Two fingertips pull this knob to release the lever of a hand-operated robot tool changer. It sits on the end of a sprung pin that passes through the lever.

- Datum: the knob's seat on the lever, an Ø8 recess about 0.4 mm deep. The knob rests on it when released, and so sets how far the pin reaches.
- Pin: a Ø2.96 shoulder level with the seat, then M2 × 0.4, 2.8 mm long in all, relieved over the first 0.9 mm.
- Pull: 4 mm against about 2 N; oily fingers must not slip off.
- Room: the lever is 10.5 mm high and the pin is at mid-height. The knob must not stand above or below it, nor more than 6 mm out from the seat.
- It must not unscrew in use.
- 600 a year, indoors.

The force is tiny, so grip and room shape this piece. Its largest diameter is 9.5 mm, which leaves 0.5 mm above and below within the lever's height. It stands 4.8 mm out.

From a Ø6.4 neck the knob widens in a cone to a 0.8 mm rim. Fingertips close behind the cone, so oil does not matter much: the pull is taken by shape instead of friction. The outer edge is chamfered 0.3 mm.

A Ø7.6 collar, 1.2 mm high, sits in the Ø8 recess and lifts the neck clear of the lever's surface. Its flat end is the stop for the released pin.

The M2 thread is 3.4 mm deep, more than the pin's 2.8 mm, so the knob tightens on the pin's shoulder and not on the thread's end. It is blind, which keeps the outside closed. Thread locker secures it. Stainless 303 turns easily in one chucking and needs no coating against sweat and oil.

CAD program (build123d, mm):

```python
"""Catch knob. Z runs outward along the pin; the knob's seat on the lever lies at z = 8.5, not at 0."""

from math import radians, tan
from build123d import *

HOLE_EDGE = 0.3
DRILL_POINT = 140
TAP_DRILL = {2: 1.6, 3: 2.5, 4: 3.3, 5: 4.2, 8: 6.8, 10: 8.5}
CATCH_THREAD, KNOB_THREAD_DEPTH, KNOB_DRILL_DEPTH = 2, 3.4, 4
KNOB_SEAT = 8.5
KNOB_D, KNOB_H, KNOB_RIM = 9.5, 4.8, 0.8
KNOB_COLLAR_D, KNOB_COLLAR_H, KNOB_NECK_D, KNOB_NECK_H = 7.6, 1.2, 6.4, 0.8


def from_below(points, z=0):
    return [Location((x, y, z), (180, 0, 0)) for x, y in points]


def point_length(d):
    return d / 2 / tan(radians(DRILL_POINT / 2))


def turned(profile):
    """The solid of a profile of (radius, z) about Z."""
    with BuildPart() as solid:
        with BuildSketch(Plane.XZ):
            with BuildLine():
                Polyline(*profile, close=True)
            make_face()
        revolve(axis=Axis.Z)
    return solid.part


def stepped_hole(*steps, edge=HOLE_EDGE, edge_angle=45, pointed=False):
    """The room of a hole that runs down from z = 0 in steps of (diameter, depth), with a chamfered mouth."""
    mouth = steps[0][0] / 2 + edge * tan(radians(edge_angle))
    profile, top = [(0, 0), (mouth, 0)] if edge else [(0, 0)], edge
    for d, depth in steps:
        profile += [(d / 2, -top), (d / 2, -depth)]
        top = depth
    return turned([*profile, (0, -top - pointed * point_length(steps[-1][0]))])


def sink(room, places):
    """Cuts a hole's room out of the piece being built, at each place."""
    add([place * room for place in places], mode=Mode.SUBTRACT)


neck, top = KNOB_SEAT + KNOB_COLLAR_H, KNOB_SEAT + KNOB_H
with BuildPart() as knob:
    # Collar, neck and the cone that the fingers pull on
    add(turned([(0, KNOB_SEAT), (KNOB_COLLAR_D / 2, KNOB_SEAT), (KNOB_COLLAR_D / 2, neck), (KNOB_NECK_D / 2, neck),
                (KNOB_NECK_D / 2, neck + KNOB_NECK_H), (KNOB_D / 2, top - KNOB_RIM), (KNOB_D / 2, top), (0, top)]))
    chamfer(knob.edges().sort_by(Axis.Z)[-1], HOLE_EDGE)
    # Blind thread for the pin's stem
    sink(stepped_hole((CATCH_THREAD, KNOB_THREAD_DEPTH), (TAP_DRILL[CATCH_THREAD], KNOB_DRILL_DEPTH), edge=0), from_below([(0, 0)], KNOB_SEAT))

result = knob.part
```
